A prosthetic thumb is swung by hand from beside the palm to opposite the fingers. One part joins the thumb's root to the swing axle.

Datum: the axle (x along it, toward the fingertips); y toward the thumb, z out of the hand's back.

- Axle 4 mm; friction washers, 10 mm outside, press on faces at x = −6.5 and 4.5 with 810 N.
- The thumb turns on a 2.5 mm pin at x = 0, y = 23.5, parallel to z. Its middle plane is z = −8, and its cheeks stand 11 mm apart.
- Two struts, 10.6 mm apart, are pinned at (−2.2, 29.4) with a 2.5 mm pivot.
- A spring, 8.9 mm across and about 6 long, surrounds the root's pin.
- Root pin and strut pivot each carry about 250 N, in opposite directions.
- Swing 90° toward the palm, ended by the frame: a plate face 6.5 mm from the axle toward the hand's back, and an edge 7 mm from the axle on the side away from the thumb and 0.9 mm to its palm side, measured along the plate and square to it.
- At the start of the swing y dips 10° from the plate toward the palm, and z leans with it.
- 500 a year.

The thumb's plane lies 8 mm to the palm side of the axle, so the arm is cranked: it leaves the hub at 25° and then runs level to the root. All its holes need true positions to each other, and its shape can be cut from two directions, so I mill it from 7075-T6. Crank and slot are cut along the axle, taper and pin holes from the side.

The hub is 11 mm long and 10.4 across, which backs the washers fully; 810 N on their 64 mm² is 13 MPa.

The arm is 10.4 mm thick, just inside cheeks and struts. A slot 6.4 mm wide takes the spring and turns the end into a fork with 2 mm cheeks. Two of them on a 2.5 mm pin carry 250 N at 25 MPa. The root's hole is 0.05 mm over its pin, as the thumb turns there.

A flat beside the hub meets the plate at one end of the swing, and the arm itself meets the edge at the other. A window lightens the crank.

CAD program (build123d, mm):

```python
"""Thumb swivel."""

import math
from collections import namedtuple
from build123d import *

Bore = namedtuple("Bore", "at along d depth how blind pitch lead", defaults=("drill", False, None, 0))
COARSE = {1.6: 0.35, 2: 0.4, 2.5: 0.45, 3: 0.5}
SINK_D = 4.5  # countersink for ISO 10642 M2
POINT_ANGLE = 140
PIVOT_D = 2.5
RUN = 0.05
EYE_R = 2.2
SWING_AT = (11, -15)
THUMB_DIP = 10
THUMB_RADIUS = 23.5
THUMB_OFFSET = -8
THUMB_OPEN = 31
THUMB_ANCHOR = (1.2, 6.2)
THUMB_HALF = 5.2
HUB = (-6.5, 4.5)
AXLE_D = 4
ROOT_SLOT = (6.4, 6.8)
PLATE_UNDER = -8.5


def turned(point, degrees, about=(0, 0)):
    c, s, x, y = math.cos(math.radians(degrees)), math.sin(math.radians(degrees)), point[0] - about[0], point[1] - about[1]
    return about[0] + x * c - y * s, about[1] + x * s + y * c


def plus(a, b):
    return tuple(p + q for p, q in zip(a, b))


def heading(a, b):
    return math.degrees(math.atan2(b[1] - a[1], b[0] - a[0]))


def outline(*corners):
    """A flat face through corners (x, y), or (x, y, radius) where they are rounded."""
    with BuildSketch() as sketch:
        area = sum(a[0] * b[1] - b[0] * a[1] for a, b in zip(corners, corners[1:] + corners[:1]))
        Polygon(*[c[:2] for c in corners][::1 if area > 0 else -1], align=None)
        for x, y, radius in [c for c in corners if len(c) == 3]:
            fillet(sketch.vertices().sort_by_distance((x, y, 0))[0], radius)
    return sketch.sketch


def bar(a, ra, b, rb):
    """Two round eyes and the web between them."""
    lean = math.degrees(math.acos((ra - rb) / math.dist(a, b)))
    rim = lambda centre, r, angle: plus(centre, turned((r, 0), heading(a, b) + angle))
    with BuildSketch() as sketch:
        with BuildLine():
            ThreePointArc(rim(a, ra, lean), rim(a, ra, 180), rim(a, ra, -lean))
            Line(rim(a, ra, -lean), rim(b, rb, -lean))
            ThreePointArc(rim(b, rb, -lean), rim(b, rb, 0), rim(b, rb, lean))
            Line(rim(b, rb, lean), rim(a, ra, lean))
        make_face()
    return sketch.sketch


def spun(*corners):
    """A body of revolution about Z through corners (radius, z)."""
    return Solid.revolve(Plane.XZ * outline(*corners).face(), 360, Axis.Z)


def core_size(hole):
    """A tapped hole's drill, and its depth."""
    pitch = hole.pitch or COARSE[hole.d]
    return hole.d - pitch, hole.depth + 3 * pitch


def drill(holes):
    """Sinks holes into the part that is being built. Blind ones end in the drill's point."""
    for hole in holes:
        r, deep = hole.d / 2, hole.depth
        corners = [(0, 0), (r, 0), (r, deep)]
        if hole.how == "sink":
            corners = [(0, 0), (SINK_D / 2, 0), (r, SINK_D / 2 - r), (r, deep)]
        if hole.lead:
            corners = [(0, -1), (r + hole.lead + 1, -1), (r, hole.lead), (r, deep)]
        if hole.blind and hole.how == "tap":
            r, deep = core_size(hole)[0] / 2, core_size(hole)[1]
            corners += [(r, hole.depth), (r, deep)]
        point = r / math.tan(math.radians(POINT_ANGLE / 2)) if hole.blind and hole.how != "flat" else 0
        add(Plane(hole.at, z_dir=hole.along) * spun(*corners, (0, deep + point)), mode=Mode.SUBTRACT)


END = Plane.YZ
SWIVEL_ROOT = (0, THUMB_RADIUS)
SWIVEL_ANCHOR = plus(SWIVEL_ROOT, turned(THUMB_ANCHOR, THUMB_OPEN))
SWIVEL_HOLES = [Bore((HUB[0], 0, 0), (1, 0, 0), AXLE_D, HUB[1] - HUB[0], "ream"),
                *[Bore((*at, THUMB_OFFSET + THUMB_HALF), (0, 0, -1), d, 2 * THUMB_HALF, "ream") for at, d in ((SWIVEL_ROOT, PIVOT_D + RUN), (SWIVEL_ANCHOR, PIVOT_D))]]
SWIVEL_CRANK, SWIVEL_WINDOW = 25, ((8, -3.7), (11.5, -5.4), 2.6)  # the arm's slant, and the window that lightens it
SWIVEL_TAPER = 9  # the arm narrows from here on


def swivel_crank():
    """The swivel as it is seen along its axle."""
    stop = [turned((along, PLATE_UNDER - SWING_AT[1]), THUMB_DIP) for along in (2, 4.5)]  # this face meets the palm plate
    knee = lambda side: ((side * THUMB_HALF / math.cos(math.radians(SWIVEL_CRANK)) - THUMB_OFFSET - side * THUMB_HALF) / math.tan(math.radians(SWIVEL_CRANK)), THUMB_OFFSET + side * THUMB_HALF)
    end = SWIVEL_ANCHOR[1] + 3.5
    with BuildPart() as crank:
        with BuildSketch(END.offset(HUB[0])):
            Circle(THUMB_HALF)
            add(outline(turned((0, -THUMB_HALF), -SWIVEL_CRANK), (*knee(-1), 3), (end, knee(-1)[1]), (end, knee(1)[1]), (*knee(1), 2.1), (*turned((4.5, THUMB_HALF), -SWIVEL_CRANK), 2.1),
                        *stop[::-1], turned((THUMB_HALF, 0), 100)))
            add(bar(SWIVEL_WINDOW[0], SWIVEL_WINDOW[2], SWIVEL_WINDOW[1], SWIVEL_WINDOW[2]), mode=Mode.SUBTRACT)
            with Locations((THUMB_RADIUS - ROOT_SLOT[1], THUMB_OFFSET)):
                RectangleRounded(end, ROOT_SLOT[0], 2.1, align=(Align.MIN, Align.CENTER), mode=Mode.SUBTRACT)
        extrude(amount=HUB[1] - HUB[0])
    return crank.part


def swivel_blank():
    with BuildPart() as swivel:
        add(swivel_crank())
        with BuildSketch():
            add(outline((HUB[0], -SWIVEL_TAPER), (HUB[1], -SWIVEL_TAPER), (HUB[1], SWIVEL_TAPER), (2.8, 16, 3), (4, THUMB_RADIUS), (SWIVEL_ANCHOR[0] - EYE_R, SWIVEL_ANCHOR[1]),
                        (-5.5, 20), (-5.5, 15, 3), (HUB[0], SWIVEL_TAPER)))
            add(bar(SWIVEL_ROOT, 4, SWIVEL_ANCHOR, EYE_R))
        extrude(amount=20, both=True, mode=Mode.INTERSECT)
    return swivel.part


with BuildPart() as swivel:
    add(swivel_blank())
    drill(SWIVEL_HOLES)

result = swivel.part
```
